- A support arm that swings out from a glazing robot by hand and steadies it when a pane hangs to one side.
- Datum: the upright pivot. A bushed boss of 32 mm diameter is welded into the arm there.
- The arm swings between two lugs 63.5 mm apart, with a 1.5 mm bush flange above and below it.
- A 16 mm lock pin drops through it 40 mm behind the pivot.
- A 24 mm castor spindle stands 790 mm ahead of the pivot.
- A fixed stop meets the arm's flank 25 mm from the pivot's centre, both folded and swung out.
- Behind the pivot, the chassis wall is 70 mm away when the arm is out.
- Load: 2.2 kN upward at the castor.
- Outdoors; 300 a year.

The castor bends the arm most at its pivot: 2.2 kN x 0.79 m = 1.74 kN·m. A closed tube carries this and gives the pin, boss and spindle two walls each to stand in.

The lugs leave 60.5 mm of height, so I take 60. The stop works at 25 mm from the centre on both positions, which makes the width 50. With a 4 mm wall the full section sees about 140 MPa. Across the 32 mm boss hole, counting nothing for the welded boss, it is about 300 MPa, still under S355's yield.

The tube is 885 mm long. It ends 55 mm behind the pivot, which leaves metal behind the lock hole and clears the wall, and 40 mm beyond the spindle.

It is sawn from stock and drilled straight through three times: 16.5 mm for the lock, 32 mm for the boss and 25 mm for the spindle.

The model, in build123d:

```python
"""Leg."""

import math
from build123d import *

X, Y, Z = Vector(1, 0, 0), Vector(0, 1, 0), Vector(0, 0, 1)
CLEAR = {3: 3.4, 4: 4.5, 5: 5.5, 6: 6.6, 8: 9, 10: 11, 12: 13.5, 20: 21, 24: 25}  # clearance holes
LEG_W = 50
LEG_H = 60
LEG_WALL = 4
LEG_Z = 150
LEG_TAIL, LEG_L, LEG_LOCK_R, CASTOR_AT = 55, 830, 40, 790
LOCK_D = 16
BOSS_D = 32
SPINDLE_D = 24


def outline(corners):
    """A face, anticlockwise through sharp corners (a, b), rounded corners (a, b, r) and lobes."""
    count = len(corners)
    centres, radii = [Vector(*c[:2]) for c in corners], [c[2] if len(c) == 4 else 0 for c in corners]
    sides = []
    for k in range(count):
        j = (k + 1) % count
        span = centres[j] - centres[k]
        out = span.normalized().rotate(Axis.Z, -math.degrees(math.acos((radii[k] - radii[j]) / span.length)))
        sides.append([centres[k] + out * radii[k], centres[j] + out * radii[j]])
    ways = [(b - a).normalized() for a, b in sides]
    edges = []
    for k, corner in enumerate(corners):
        if len(corner) == 3:
            back = corner[2] * math.tan(math.radians(ways[k - 1].get_angle(ways[k])) / 2)
            sides[k - 1][1], sides[k][0] = centres[k] - ways[k - 1] * back, centres[k] + ways[k] * back
    for k, corner in enumerate(corners):
        if len(corner) > 2:
            edges.append(Edge.make_tangent_arc(sides[k - 1][1], ways[k - 1], sides[k][0]))
        edges.append(Edge.make_line(*sides[k]))
    return Face(Wire(edges))


def oblong(a0, b0, a1, b1, r=0):
    return outline([(a, b, r) if r else (a, b) for a, b in ((a0, b0), (a1, b0), (a1, b1), (a0, b1))])


def centred(w, h, r=0, at=(0, 0)):
    return oblong(at[0] - w / 2, at[1] - h / 2, at[0] + w / 2, at[1] + h / 2, r)


def corner_r(wall):
    """Outside a cold-formed hollow tube, EN 10219."""
    return (2.5 if wall > 6 else 2) * wall


def hollow(w, h, wall, at=(0, 0)):
    """The section of such a tube."""
    return Face(centred(w, h, corner_r(wall), at).outer_wire(), [centred(w - 2 * wall, h - 2 * wall, corner_r(wall) - wall, at).outer_wire()])


def at(point, z=Z, x=None):
    """A place whose z axis points this way."""
    z = Vector(z)
    return Location(Plane(Vector(*point), Vector(x) if x is not None else X if abs(z.normalized().X) < 0.9 else Y, z))


def rod(point, way, d, length, mode=Mode.ADD):
    with Locations(at(point, way)):
        Cylinder(d / 2, length, align=(Align.CENTER, Align.CENTER, Align.MIN), mode=mode)


def bore(point, way, d, depth):
    rod(point, way, d, depth, Mode.SUBTRACT)


with BuildPart() as leg:
    extrude(Plane.ZX.offset(-LEG_TAIL) * hollow(LEG_H, LEG_W, LEG_WALL, (LEG_Z + LEG_H / 2, 0)), LEG_L + LEG_TAIL, dir=Y)
    for y, d in ((-LEG_LOCK_R, LOCK_D + 0.5), (0, BOSS_D), (CASTOR_AT, CLEAR[SPINDLE_D])):
        bore((0, y, LEG_Z), Z, d, LEG_H)

result = leg.part
```
